- End plate of the hinged cover over a laser cutter's tube bay. When the cover is shut, this plate is also its stop.
- Side view; y from the machine's front face, z from the floor.
- Cover skin, inside: front fold at y = 1565, top at z = 1113.5, rear at y = 1803.5, with a 63.5 radius between top and rear. The skin ends at z = 890.
- Machine corner under it: top at z = 1095, rear at y = 1790, 50 mm radius.
- Hinge axis: y = 1562, z = 1119.5.
- The cover weighs about 10 kg. It comes to rest on the machine's painted top, and must not scrape the rear as it swings.
- 600 a year, two to a cover.

Two edges do different work here. The lower edge of the top limb lies exactly at z = 1095, so the cover rests on it. The cover's 98 N acts about 170 mm behind the hinge axis, the middle of the flat edge only 91 mm behind it. Spread evenly over some 175 mm of edge, the load is thus 98 x 170 / 91 = 183 N, or about 90 N a side, and the hinges hold the cover's front down. The rear limb must stay clear, so its inner edge stands at y = 1791, 1 mm behind the machine.

Between them a 50 mm radius follows the machine's corner. The top limb is 18.5 mm high and the rear limb 12.5 mm wide, and both fill the space up to the skin.

I laser-cut the plate from 1.5 mm DC01 and weld its outer edge inside the skin, where it also holds the rolled corner to shape. It has no folds or holes, so one flat part fits both ends. Powder coating follows welding, and the paint on both faces cushions the stop a little.

CAD program (CadQuery, mm):

```python
"""Cover cheek."""

import cadquery as cq

DEPTH = 1790
TOP = 1095
CORNER_R = 50
SKIN = 1.5
COVER_FOOT = 890
PROUD = 20
PROUD_REAR = 15
CROWN = TOP + PROUD
REAR_HINGE_Y = 1562
HINGE_GAP = 1.5

front, rear, high = REAR_HINGE_Y + HINGE_GAP + SKIN, DEPTH + PROUD_REAR - SKIN, CROWN - SKIN
outer_r = CORNER_R + PROUD_REAR - SKIN

cheek = (
    cq.Workplane("YZ")
    .moveTo(front, TOP)
    .lineTo(DEPTH + 1 - CORNER_R, TOP)
    .tangentArcPoint((DEPTH + 1, TOP - CORNER_R), relative=False)
    .lineTo(DEPTH + 1, COVER_FOOT)
    .lineTo(rear, COVER_FOOT)
    .lineTo(rear, high - outer_r)
    .tangentArcPoint((rear - outer_r, high), relative=False)
    .lineTo(front + SKIN, high)
    .tangentArcPoint((front, high - SKIN), relative=False)
    .close()
    .extrude(SKIN / 2, both=True)
)

result = cheek
```
